Floor plate of a shuttlecock launcher's panning head. Datum: its top face on the pan axis; x forward, y left.

- Bearing 47 mm across, 2.5 deep in the plate, on the axis; the housing above it has four M4 threads at radius 27.5, at 45°.
- Stepper above, x −63: pilot 38.1, M5 screws on a 47.14 square.
- M4 fixings: frame (−116, ±63), (−62, ±63); launcher (45, ±37), (66, ±37).
- Below: feet, M5 (58, ±77), (−150, ±77); cover posts, M3 (30, ±53), (−70, ±40); switch, M3 (0, −28), (0, −48); stop, M4 (−13, 36); 12 mm grommet (−38, −48).
- Housing: sides y ±104.5, M4 screws x −153, 20, z −16; front wall inside x 86.5, leaning back 8.5°, M4 screws y ±74, z −16; rear wall inside x −202.5, leaning forward 1.8°, M3 screws y ±21, z 2.
- Air for electronics above the rear.
- Tipping moment 30 N m; 2,000 yearly.

Many fixings in one plane, and some on upright or leaning faces, ask for a laser-cut and bent plate. I use 3 mm S235 steel, powder-coated. An M3 thread gets six turns in it, and M4 and M5 clinch nuts hold well. The 30 N m at the bearing housing puts about 390 N on each of two screws, 39 mm from the other pair.

The sides bend down 23 mm and carry nuts for the side screws. The front edge bends to the front wall's lean, so the wall lies flat on it.

The rear screws are awkward: at z 2 a plain upward bend would put the holes in its radius. So a 50 mm wide tab first dips below the plate at 20 degrees, then rises flat behind the wall from z −12 to 6.

Nine slots, 6 mm wide, let air in at the rear. Two of them also free the tab's sides for bending.

The part in build123d (millimetres):

```python
"""Base."""

import math
from build123d import *

def sin(angle):
    return math.sin(math.radians(angle))


def cos(angle):
    return math.cos(math.radians(angle))


def tan(angle):
    return math.tan(math.radians(angle))


PLATE = 3.04
PITCH = {3: 0.5, 4: 0.7, 5: 0.8, 6: 1, 8: 1.25}  # ISO coarse threads
CLEAR = {3: 3.4, 4: 4.5, 5: 5.5, 6: 6.6}  # clearance holes
CLINCH = {3: (4.2, 6.3, 1.5), 4: (5.4, 7.9, 2), 5: (6.4, 8.7, 2)}  # self-clinching nuts: hole, body, its height
B6005 = (25, 47, 12, 32)
FEET = [(x, s * 77) for x in (58, -150) for s in (1, -1)]
WALL = 3
SKIRT_Z = -45
SILL_Z = -23
ROOF_Z = 228
REAR_X, REAR_LEAN, SHOULDER_Z, REAR_SLOPE = -207, 1.8, 113, 27
SHOULDER_X = REAR_X + (SHOULDER_Z - SKIRT_Z) * tan(REAR_LEAN)
FRONT = ((21, ROOF_Z), (77, 84), (93, SILL_Z))  # the front's outline, x and z
FRONT_LEAN = math.degrees(math.atan((FRONT[2][0] - FRONT[1][0]) / (FRONT[1][1] - SILL_Z)))
REAR_HALF_W = 80
COVER_SCREWS = (-153, 20)
COVER_SCREW_Z = -16
COVER_PAD = 104.5
PANEL_Z = 45
PANEL_SCREWS = (42, 86)
SILL_SCREW_Y, SILL_SCREW_UP = 74, 7.5  # a screw holds the foot of each front wall on the base
BASE_X, BASE_SKIRT_X, BASE_SKIRT_Y = (-202, 86), (-166, 70), 96  # the shell is screwed to both its ends
AIR_X, AIR_W, AIR_PITCH, AIR_SLOTS = (-190, -146), 6, 14, 9  # air comes in under the board
BASE_TAB_X, BASE_TAB_SLOPE, BASE_TAB_Z = -168, 20, (-12, 6)  # a tab dips, and rises behind the rear wall to the lower panel screws
BASE_TAB_W = 4 * AIR_PITCH - AIR_W  # two of the air slots free it
SIDE_SCREW_Y = 63
SIDE_SCREWS_X = (-116, -62)
SENSOR_PITCH = 20
GROMMET = (12, 8, 16, 3)
BASE_GROMMET = (-38, -48)
TRAY_POSTS = ((30, 53), (30, -53), (-70, 40), (-70, -40))
PAN_PINION = 21
PAN_GEAR = 105
PAN_MOTOR_X = -(PAN_PINION + PAN_GEAR) / 2
PAN_BLOCK_SCREW_R = 27.5
PAN_VANE_R = 38
PAN_STOP_AT = 110
NEMA23 = (56.4, 56, 47.14, 38.1, 1.6, 6.35, 21, 5.85)  # side, length, holes, pilot, its height, shaft, its length, over its flat
CHEEK_SCREWS_X = (45, 66)
CHEEK_SCREW_Y = 37
UP, DOWN = (0, 0, 1), (0, 0, -1)
LEFT, RIGHT = (0, 1, 0), (0, -1, 0)


def polar(radius, angle):
    return radius * cos(angle), radius * sin(angle)


def facing(at, way, x_way=None):
    """The place at a point whose z axis points that way."""
    return Location(Plane(at, x_dir=x_way, z_dir=way))


def outline(points, radius=0):
    """A polygon with its corners rounded; a third number gives a corner its own radius."""
    with BuildSketch(mode=Mode.PRIVATE) as sketch:
        with BuildLine():
            Polyline([p[:2] for p in points], close=True)
        make_face()
        for point in points:
            if corner := point[2] if len(point) > 2 else radius:
                fillet(sketch.vertices().sort_by_distance((*point[:2], 0))[0], corner)
    face = sketch.face()
    return face if face.normal_at().Z > 0 else -face


def turned(points, radius=0):
    """The solid of a half section (radius, z) about z."""
    return Solid.revolve(Plane.XZ * outline(points, radius), 360, Axis.Z)


def cut(*solids):
    add(list(solids), mode=Mode.SUBTRACT)


def hole(at, along, d, depth, blind=False, reamed=False, sink=0):
    return dict(at=tuple(at), along=along, d=d, depth=depth, blind=blind, reamed=reamed, sink=sink, tap=0)


def tapped(at, along, m, depth, blind=False):
    return dict(hole(at, along, m, depth, blind), tap=m)


def clinched(seats, m, t):
    """Holes for self-clinching nuts. A seat is a point on the sheet and the way that the nut's body stands from it."""
    return [hole(Vector(at) - Vector(out) * t, out, CLINCH[m][0], t) for at, out in seats]


def tap_drill(m):
    return round(m - PITCH[m] + 0.001, 1)


def drill(holes):
    """Cuts holes into the piece being built. Threads stand at their major diameter; a blind one has three pitches of pilot under it."""
    tools = []
    for h in holes:
        r, deep = h["d"] / 2, h["depth"]
        mouth = [(0, -0.5), (h["sink"] / 2 + 0.5, -0.5), (r, h["sink"] / 2 - r)] if h["sink"] else [(0, -0.5), (r, -0.5)]
        if h["blind"] and h["tap"]:
            pilot, floor = tap_drill(h["tap"]) / 2, deep + 3 * PITCH[h["tap"]]
            end = [(r, deep), (pilot, deep), (pilot, floor), (0, floor + pilot / tan(59))]
        elif h["blind"]:
            end = [(r, deep), (0, deep + r / tan(59))]
        else:
            end = [(r, deep + 0.5), (0, deep + 0.5)]
        tools.append(facing(h["at"], h["along"]) * turned(mouth + end))
    cut(*tools)


def knee(start, end, back, out, t, radius, root=2):
    """A right-angle bend in sheet. start to end is its outer corner, back and out are the ways of its legs; root is flat on the first."""
    start, end, back, out = Vector(start), Vector(end), Vector(back), Vector(out)
    reach = radius + t
    with BuildSketch(mode=Mode.PRIVATE) as section:
        with Locations((reach, reach)):
            Circle(reach)
            Circle(radius, mode=Mode.SUBTRACT)
        Rectangle(reach, reach, align=Align.MIN, mode=Mode.INTERSECT)
        with Locations((reach, 0)):
            Rectangle(root, t, align=Align.MIN)
    add(Solid.extrude(Plane(start, x_dir=back, z_dir=back.cross(out)) * section.face(), end - start))


def flange(start, end, back, out, t, radius, height):
    """A bend with a plain leg, height over all."""
    knee(start, end, back, out, t, radius)
    run = Vector(end) - Vector(start)
    plane = Plane(start, x_dir=run, z_dir=run.cross(Vector(out)))
    leg = outline([(0, radius + t), (run.length, radius + t), (run.length, height, 2), (0, height, 2)])
    add(Solid.extrude(plane * leg, Vector(back) * t))


def bent(points, width, t):
    """A strip of sheet, bent along this middle line in the x-z plane; its far end has round corners."""
    with BuildPart(mode=Mode.PRIVATE) as strip:
        with BuildSketch(Plane.XZ):
            with BuildLine():
                FilletPolyline(points, radius=1.5 * t)
            trace(line_width=t)
        extrude(amount=width / 2, both=True)
        end = strip.faces().sort_by_distance((points[-1][0], 0, points[-1][1]))[0]
        fillet(end.edges().filter_by(Axis.Y, reverse=True), 2)
    return strip.part


def square(pitch):
    return [(s * pitch / 2, t * pitch / 2) for s in (1, -1) for t in (1, -1)]


def sensor_holes(place, t):
    """Two threads for an optical switch that stands at this place on a sheet."""
    plane = Plane(place)
    return [tapped(plane.from_local_coords((s * SENSOR_PITCH / 2, 0, 0)), tuple(-plane.z_dir), 3, t) for s in (1, -1)]


def rear_x(z):
    return REAR_X + (z - SKIRT_Z) * tan(REAR_LEAN) if z < SHOULDER_Z else SHOULDER_X + (z - SHOULDER_Z) * tan(REAR_SLOPE)


def front_x(z):
    return FRONT[2][0] - (z - SILL_Z) * tan(FRONT_LEAN)


PANEL_PLACE = facing((rear_x(PANEL_Z), 0, PANEL_Z), (-cos(REAR_LEAN), 0, sin(REAR_LEAN)), RIGHT)
PANEL_HOLES = [(s * PANEL_SCREWS[0] / 2, t * PANEL_SCREWS[1] / 2) for t in (1, -1) for s in (1, -1)]  # the upper two have nuts, the lower two go into the base
SILL = Plane((front_x(SILL_Z), 0, SILL_Z), x_dir=LEFT, z_dir=(cos(FRONT_LEAN), 0, sin(FRONT_LEAN)))  # the front wall's face, from its lower edge
SILL_SCREWS = [(s * SILL_SCREW_Y, SILL_SCREW_UP) for s in (1, -1)]
PAN_BLOCK_SCREWS = [polar(PAN_BLOCK_SCREW_R, a) for a in (45, 135, 225, 315)]
PAN_MOTOR_SCREWS = [(PAN_MOTOR_X + x, y) for x, y in square(NEMA23[2])]
PAN_SENSOR_AT = facing((0, -PAN_VANE_R, -PLATE), DOWN, LEFT)
SIDE_SCREWS = [(x, s * SIDE_SCREW_Y) for s in (1, -1) for x in SIDE_SCREWS_X]
CHEEK_SCREWS = [(x, s * CHEEK_SCREW_Y) for s in (1, -1) for x in CHEEK_SCREWS_X]
PAN_STOP_SCREW = polar(PAN_VANE_R, PAN_STOP_AT)
PAN_MOTOR_NUTS, FOOT_NUTS = [((*at, -PLATE), DOWN) for at in PAN_MOTOR_SCREWS], [((*at, 0), UP) for at in FEET]
BASE_NUTS = [((*PAN_STOP_SCREW, 0), UP), *(((x, s * (COVER_PAD - PLATE), COVER_SCREW_Z), (0, -s, 0)) for s in (1, -1) for x in COVER_SCREWS),
             *((tuple(SILL.from_local_coords((*at, -WALL - PLATE))), tuple(-SILL.z_dir)) for at in SILL_SCREWS)]
BASE_HOLES = [*clinched(PAN_MOTOR_NUTS + FOOT_NUTS, 5, PLATE), *clinched(BASE_NUTS, 4, PLATE), *(tapped((*at, 0), DOWN, 3, PLATE) for at in TRAY_POSTS),
              *sensor_holes(PAN_SENSOR_AT, PLATE),
              *(tapped(Plane(PANEL_PLACE).from_local_coords((*at, -WALL)), tuple(-Plane(PANEL_PLACE).z_dir), 3, PLATE) for at in PANEL_HOLES[2:])]

inset, relief, middle, behind = 2 * PLATE + 2, BASE_TAB_W / 2 + AIR_W, -PLATE / 2, WALL + PLATE / 2
half = [(BASE_TAB_X, relief), (BASE_X[0], relief, 3), (BASE_X[0], REAR_HALF_W - 4, 4), (BASE_SKIRT_X[0] - 14, COVER_PAD - inset, 4), (BASE_X[1] - inset, COVER_PAD - inset)]
rise = [(rear_x(z) + behind / cos(REAR_LEAN), z) for z in BASE_TAB_Z]
dip = rise[0][0] + (middle - BASE_TAB_Z[0]) / tan(BASE_TAB_SLOPE), middle
with BuildPart() as base:
    with BuildSketch():
        add(outline(half + [(p[0], -p[1], *p[2:]) for p in half[::-1]]))
        Circle(B6005[1] / 2 + 0.1, mode=Mode.SUBTRACT)
        with Locations((PAN_MOTOR_X, 0)):
            Circle(NEMA23[3] / 2 + 0.1, mode=Mode.SUBTRACT)  # NEMA 23 pilot
        with Locations(*PAN_BLOCK_SCREWS, *SIDE_SCREWS, *CHEEK_SCREWS):
            Circle(CLEAR[4] / 2, mode=Mode.SUBTRACT)
        for y in ((k - AIR_SLOTS // 2) * AIR_PITCH for k in range(AIR_SLOTS)):
            start = AIR_X[0] if abs(y) > BASE_TAB_W / 2 else BASE_TAB_X + PLATE
            with Locations(((start + AIR_X[1]) / 2, y)):
                SlotOverall(AIR_X[1] - start, AIR_W, mode=Mode.SUBTRACT)
        with Locations(BASE_GROMMET):
            Circle(GROMMET[0] / 2, mode=Mode.SUBTRACT)  # for the pan sensor's lead
    extrude(amount=-PLATE)
    for s in (1, -1):
        flange((BASE_SKIRT_X[0], s * COVER_PAD, 0), (BASE_SKIRT_X[1], s * COVER_PAD, 0), (0, -s, 0), DOWN, PLATE, PLATE, -SILL_Z)
    add(bent([(BASE_X[1] - inset, middle), *((front_x(z) - behind / cos(FRONT_LEAN), z) for z in (middle, SILL_Z))], 2 * BASE_SKIRT_Y - 4, PLATE))
    add(bent([(BASE_TAB_X, middle), dip, *rise], BASE_TAB_W, PLATE))
    drill(BASE_HOLES)

result = base.part
```
